The plate that carries motor and belt drive behind an electric cylinder is yours, 500 a year. Datum is the cylinder's rear face and screw axis. There a 60 mm pilot stands 3 mm high, with four M8 screws on a 56.5 mm square; their heads are 14 mm across and 4.4 mm high. The motor sits 106 mm above, on the same side as the cylinder: 70 mm pilot, four M6 on a 90 mm circle.

A tensioner stud at x -26, y 53 needs an 11 mm bore; its collar is 25 mm across and 2 mm thick. The belt starts 12 mm behind the datum and nothing may touch it. Each strand pulls 150 N at rest.

A cover encloses the plate, 90 x 192 mm outside and centred 55 mm above the screw, with walls of at least 2.5 mm. Four M6 ties from it at x ±35, y ±12 bring in 3.75 kN, both ways.

The plate sets the belt's centre distance, so its three bores matter most. It is milled from 6061-T6 plate, and the 60, 70 and 11 mm bores are finished in one set-up.

At 10 mm thick it stays 2 mm clear of the belt. The M6 ties and motor screws thread straight into it. Each tie brings 3,750 / 4 = 938 N, about 11 MPa of shear over 9 mm of thread.

The outline is 84 x 186 mm, which leaves 3 mm all round for the cover's rim and its play. Counterbores 4.6 mm deep sink the M8 heads, and a 26 mm pocket sinks the stud's collar, so the belt side is flat. On the centre line, 41 mm of solid metal stand between the two large bores to take the belt's pull. Three M3 holes in each long edge hold the cover's rim.

The part in build123d (millimetres):

```python
"""Belt plate."""

import math
from build123d import *

def circle_points(d, *angles):
    return [(d / 2 * math.cos(math.radians(a)), d / 2 * math.sin(math.radians(a))) for a in angles]


EDGE = 0.5  # lead-in chamfer
DRILL_POINT = 118
TAP_DRILL = {3: 2.5, 4: 3.3, 5: 4.2, 6: 5, 8: 6.8, 10: 8.5}
CLEARANCE = {3: 3.4, 4: 4.5, 6: 6.6, 8: 9}
BOLT_SQUARE = 56.5  # ISO 15552, size 63: four M8
BOLTS = [(i * BOLT_SQUARE / 2, j * BOLT_SQUARE / 2) for i, j in ((1, 1), (-1, 1), (-1, -1), (1, -1))]
KIT_PILOT_D = 60
MOTOR_PILOT_D = 70
MOTOR_PCD = 90
MOTOR_BOLTS = circle_points(MOTOR_PCD, 45, 135, 225, 315)
CENTRES, AXIS_HEIGHT = 106, 41
CASE_H = 192
CASE_Y = CASE_H / 2 - AXIS_HEIGHT
PLATE_W = 84
PLATE_H = 186
PLATE_T = 10
PLATE_R = 4.5
COVER_SCREW_Y, COVER_SCREW_Z, COVER_TAP_L, COVER_DRILL_L = (-20.5, 39.5, 128.5), 4, 6.5, 8
KIT_CBORE_D, KIT_CBORE_L = 15, 4.6
TIES = [(i * 35, j * 12) for i in (-1, 1) for j in (-1, 1)]
STUD_AT = (-26, CENTRES / 2)
STUD_COLLAR_L = 2
STUD_SEAT_D = 11
STUD_CBORE_D = 26


def chamfered(outline):
    """The outline with each chamfer written out as its two corners."""
    out = []
    for k, (d, z, *size) in enumerate(outline):
        for other in (outline[k - 1], outline[(k + 1) % len(outline)]) if size else ():
            run = math.hypot((other[0] - d) / 2, other[1] - z)
            out.append((d + (other[0] - d) * size[0] / run, z + (other[1] - z) * size[0] / run))
        if not size and (not out or out[-1] != (d, z)):
            out.append((d, z))
    return out


def section(outline):
    """Half section of a turned outline, to revolve about Z."""
    with BuildSketch(Plane.XZ) as sketch:
        Polygon(*[(d / 2, z) for d, z in chamfered(outline)], align=None)
    return sketch.sketch


def filled(outline):
    """The outline closed along the axis."""
    return [(0, outline[0][1]), *outline, (0, outline[-1][1])]


def turned(outline):
    with BuildPart() as part:
        revolve(section(outline), Axis.Z)
    return part.part


def drilled(d, depth, thread=0, thread_depth=0):
    """What a drill, and a tap after it, take out below z = 0."""
    point = d / 2 / math.tan(math.radians(DRILL_POINT / 2))
    tapped = [(thread, 0), (thread, -thread_depth), (d, -thread_depth)] if thread else [(d, 0)]
    return turned([(0, 0), *tapped, (d, -depth), (0, -depth - point)])


def tapped(thread, thread_depth, depth):
    return drilled(TAP_DRILL[thread], depth, thread, thread_depth)


def facing(origin, normal):
    return Plane(origin, z_dir=normal).location


with BuildPart() as part:
    with BuildSketch():
        with Locations((0, CASE_Y)):
            RectangleRounded(PLATE_W, PLATE_H, PLATE_R)
    extrude(amount=PLATE_T)
    for at, d in (((0, 0), KIT_PILOT_D), ((0, CENTRES), MOTOR_PILOT_D)):
        with Locations(at):
            add(turned(filled([(d + 2 * EDGE, 0), (d, EDGE), (d, PLATE_T)])), mode=Mode.SUBTRACT)
    with Locations((*STUD_AT, PLATE_T)):
        CounterBoreHole(STUD_SEAT_D / 2, STUD_CBORE_D / 2, STUD_COLLAR_L)
    with Locations(*[(x, y, PLATE_T) for x, y in BOLTS]):
        CounterBoreHole(CLEARANCE[8] / 2, KIT_CBORE_D / 2, KIT_CBORE_L)
    with Locations(*[(x, y + CENTRES) for x, y in MOTOR_BOLTS], *TIES):
        Hole(6 / 2)
    with Locations(*[facing((side * PLATE_W / 2, y, COVER_SCREW_Z), (side, 0, 0)) for side in (-1, 1) for y in COVER_SCREW_Y]):
        add(tapped(3, COVER_TAP_L, COVER_DRILL_L), mode=Mode.SUBTRACT)

result = part.part
```
